A self-driving cart rests on two swinging wheel beams, and this part is the axle on which one beam rocks 3 degrees either way. Measured outward from the inner lug's inner face, two 8 mm lugs with 16 mm holes stand at 0 to 8 and 68.8 to 76.8; between them sits the beam, 60 wide over two flanged plastic bushes of 16 bore whose barrels are 16 long. With the cart's load far over to this corner the axle carries up to 1,500 N, 1,200 of it through the outer bush, among dust and coolant; it must go in and come out from the outer side by hand with a side cover off, 25 mm is free there with the cover on, and we need 200 a year.

The lugs and bushes fix the diameter near 16, so I check whether that is enough. The outer bush's middle lies 13.4 mm from the middle of its lug: 1,200 x 13.4 = 16.1 N m, which is 40 MPa in a 16 mm pin. C45 bar, turned and blackened, has ample strength without hardening.

I turn the shank to 15.96, so that it slides through lugs and bushes by hand. A 22 x 4 head stops it at the outer lug. The shank is plain and 79.8 long, 3 more than the 76.8 across the lugs: 1 for end play, 1 for the chamfer and 1 to spare, so the inner lug always holds the full diameter. The 1 mm chamfer leads the pin through the second bush and lug.

A groove and E-clip at the far end would hold the pin too, but it couldn't come out with only the side cover off: the clip would sit behind the inner lug, 77 mm in from the outer lug's face, and the beam would hide it. So the head is held from outside: by an M6x12 button-head screw, set with thread locker in a tapped hole in the outer lug, 17 below the pin's axis, with an 18 mm washer, 1.6 thick, on a spacer 10 across and 5 long. The washer laps 3 over the head and leaves it 1 of end play, and the screw's head stands about 10 off the lug, within the 25 that are free. I ask the lug's designer for that M6 hole, tapped through the 8 mm; the screw reaches 5.4 into it, and 6 of steel stay between it and the pin's hole.

CAD program (CadQuery, mm):

```python
"""Pivot pin. z = 0 is the underside of its head, on the outer lug's outer face (76.8 from the brief's datum); z runs outward."""

import cadquery as cq

PIVOT_D = 16
PIVOT_Y = (140, 200)
LUG_T = 8
LUG_PLAY = 0.4

PIN_GRIP = PIVOT_Y[1] - PIVOT_Y[0] + 2 * LUG_T + 2 * LUG_PLAY  # across both lugs

d = PIVOT_D - 0.04
# a screw and washer on the outer lug hold the head; the end stands 3 past the inner lug
head = cq.Workplane("XY").circle(22 / 2).extrude(4).faces(">Z").edges().chamfer(0.5)
shank = cq.Workplane("XY").circle(d / 2).extrude(-PIN_GRIP - 3).faces("<Z").edges().chamfer(1)

result = head.union(shank)
```
